- Needed: the piece that joins the turning case of a robot's base reducer to the turret above it, and holds the grease of the gears between them.
- Heights are from the reducer's mounting face, upward.
- Reducer: 199 mm rear pilot, 28 mm long; fourteen M10 × 40 from below on a 233 mm circle, 17 mm of each above the face.
- Turret: joint face at 59 mm with a 260 mm register; six M12 at 159 mm radius, at 0°, ±32°, 180° and 180° ± 32°; two 10 mm pins at that radius, at −16° and 196°, one with a 13 × 1.8 mm shoulder.
- Gears: 157.5 mm across in the centre, and a 45 mm pinion 98.25 mm off; the pinion's shaft ends at 32 mm.
- Surroundings: fixed bore of 346 mm from 30 mm up, 331 mm below.
- Peak torque 2,450 N m.
- The shop's lathe swings 300 mm. 500 a year.

The gears set the inside: the pinion reaches 98.25 + 22.5 = 120.75 mm from the axis, so the grease room is 246 mm across, with its floor 2 mm under the pinion's shaft. The fixed bore sets the outside at 342 mm. That is too big for the lathe, so I have it sand cast in grey iron with one core, and milled.

A hub 274 mm across takes the reducer's screws. Their threads are blind, and the drilled holes end about 4 mm below the grease room's floor, so no grease gets out there. At 2,450 N m each M10 carries 2,450 / 0.1165 / 14 = 1.5 kN.

The rim is 26 mm thick and tapped right through for the M12 screws, which stand outside the O-ring groove. The spigot is 0.2 mm smaller than the register and only guides; the two pins locate. The shouldered pin sits in a 2 mm counterbore, where the turret traps it.

CAD program (FreeCAD, mm):

```python
"""Turntable. Joins the case of the J1 reducer to the turret, and holds the spur stage's grease.

The reducer's mounting face is at z = 135, and z points up.
"""

import math
import FreeCAD as App
import Part
from FreeCAD import Vector

UP = Vector(0, 0, 1)
DOWN = Vector(0, 0, -1)
RUN = 0.1
LEAD_IN = 0.5
PITCH = {3: 0.5, 4: 0.7, 5: 0.8, 6: 1, 8: 1.25, 10: 1.5, 12: 1.75, 36: 1.5}
TAP_DRILL = {3: 2.5, 4: 3.3, 5: 4.2, 6: 5, 8: 6.8, 10: 8.5, 12: 10.2, 36: 34.5}
DRILL_POINT = 140

# RV100C reducer
PILOT = 199  # diameter behind the flange
DEPTHS = (6, 22, 45, 73)  # from the output face: front of the case, both faces of the flange, back of the case
CASE_SCREWS = (233, 14, 10)  # circle, count, thread

CORD = 2.5  # of all O-rings
GROOVE = (3.4, 1.9)  # width, depth
RING_BORE = 272
J1_OUT = 90
TABLE_D, TABLE_HUB, TABLE_UNDER, TABLE_ROOM, TABLE_SPIGOT = 342, 274, 168, 246, 260
TABLE_GUIDE = TABLE_SPIGOT - 2 * RUN  # the spigot only guides the turret, and two pins locate it
FLANGE_Z = 194
TURRET_BOLT_R, TURRET_BOLT_ANGLE = 159, 32


def polar(r, angle, z):
    return Vector(r * math.cos(math.radians(angle)), r * math.sin(math.radians(angle)), z)


def outline(points):
    """A closed polygon of (radius, height); a third number on a point is the radius of that corner."""
    corners = [Vector(p[0], 0, p[1]) for p in points]
    bends = []
    for i, p in enumerate(points):
        corner = corners[i]
        if len(p) > 2:
            r = p[2]
            back = (corners[i - 1] - corner).normalize()
            ahead = (corners[(i + 1) % len(corners)] - corner).normalize()
            half = back.getAngle(ahead) / 2
            start = corner + back * (r / math.tan(half))
            middle = corner + (back + ahead).normalize() * (r / math.sin(half) - r)
            end = corner + ahead * (r / math.tan(half))
            bends.append((start, middle, end))
        else:
            bends.append((corner,))
    edges = []
    for i, bend in enumerate(bends):
        edges.append(Part.LineSegment(bends[i - 1][-1], bend[0]).toShape())
        if len(bend) > 1:
            edges.append(Part.Arc(*bend).toShape())
    return Part.Face(Part.Wire(edges))


def turned(profile, at=Vector(0, 0, 0), out=UP):
    """A profile of (radius, height) revolved about z, then set at a point with z along out."""
    solid = outline(profile).revolve(Vector(0, 0, 0), UP, 360)
    return solid.transformed(App.Placement(at, App.Rotation(UP, out)).toMatrix())


def holes(kind, d, depth, points, out, through=False):
    """Like holes whose mouths look along out. kind: ream, tap, or flat for a counterbore."""
    drill, spare = d, 0
    if kind == "tap":
        drill, spare = TAP_DRILL[d], math.ceil(2.5 * PITCH[d])
    elif kind == "ream":
        drill, spare = d - 0.2, 1
    profile = [(0, 0), (d / 2, 0), (d / 2, -depth)]
    if through or kind == "flat":
        profile.append((0, -depth))
    else:
        point = drill / 2 / math.tan(math.radians(DRILL_POINT / 2))
        profile += [(drill / 2, -depth), (drill / 2, -depth - spare), (0, -depth - spare - point)]
    return [turned(profile, p, out) for p in points]


TABLE_Z = J1_OUT + DEPTHS[2]
TABLE_TOP = FLANGE_Z + 3.5
TURRET_POINTS = [polar(TURRET_BOLT_R, a + k * TURRET_BOLT_ANGLE, FLANGE_Z) for a in (0, 180) for k in (-1, 0, 1)]
TURRET_DOWELS = [polar(TURRET_BOLT_R, a, FLANGE_Z) for a in (-TURRET_BOLT_ANGLE / 2, 180 + TURRET_BOLT_ANGLE / 2)]
DOWEL = (10, 30)
DIAMOND_SEAT = (14, 2)

TABLE_PROFILE = [
    (PILOT / 2 - 3, TABLE_Z), (TABLE_HUB / 2 - 1, TABLE_Z), (TABLE_HUB / 2, TABLE_UNDER, 5), (TABLE_D / 2, TABLE_UNDER),
    (TABLE_D / 2 - 0.6, FLANGE_Z), (TABLE_GUIDE / 2, FLANGE_Z), (TABLE_GUIDE / 2, TABLE_TOP - LEAD_IN),
    (TABLE_GUIDE / 2 - LEAD_IN, TABLE_TOP), (TABLE_ROOM / 2 + 1, TABLE_TOP), (TABLE_ROOM / 2, TABLE_UNDER - 3, 3),
    (PILOT / 2 - 2, TABLE_UNDER - 3),
]

# Bore for the reducer's pilot, with a lead-in
bore_depth = TABLE_UNDER - TABLE_Z
bore = turned(
    [(0, 0), (PILOT / 2 + 1, 0), (PILOT / 2, -1), (PILOT / 2, -bore_depth), (0, -bore_depth)],
    Vector(0, 0, TABLE_Z), DOWN,
)

# Face groove for the turret's O-ring
r, (width, depth) = (RING_BORE + CORD) / 2, GROOVE
groove = turned(
    [(r - width / 2, 0), (r + width / 2, 0), (r + width / 2, -depth), (r - width / 2, -depth)],
    Vector(0, 0, FLANGE_Z),
)

# Tapped holes for the reducer's case screws, 40 long
circle, count, thread = CASE_SCREWS
grip = DEPTHS[2] - DEPTHS[1]
case_depth = 40 - grip + math.ceil(2 * PITCH[thread])
case_points = [polar(circle / 2, (k + 0.5) * 360 / count, TABLE_Z) for k in range(count)]

cuts = [bore, groove]
cuts += holes("tap", thread, case_depth, case_points, DOWN)
cuts += holes("tap", 12, FLANGE_Z - TABLE_UNDER, TURRET_POINTS, UP, through=True)
cuts += holes("ream", DOWEL[0], DOWEL[1] / 2, TURRET_DOWELS, UP)
cuts += holes("flat", *DIAMOND_SEAT, TURRET_DOWELS[1:], UP)

result = turned(TABLE_PROFILE).cut(cuts)
Part.show(result)
```
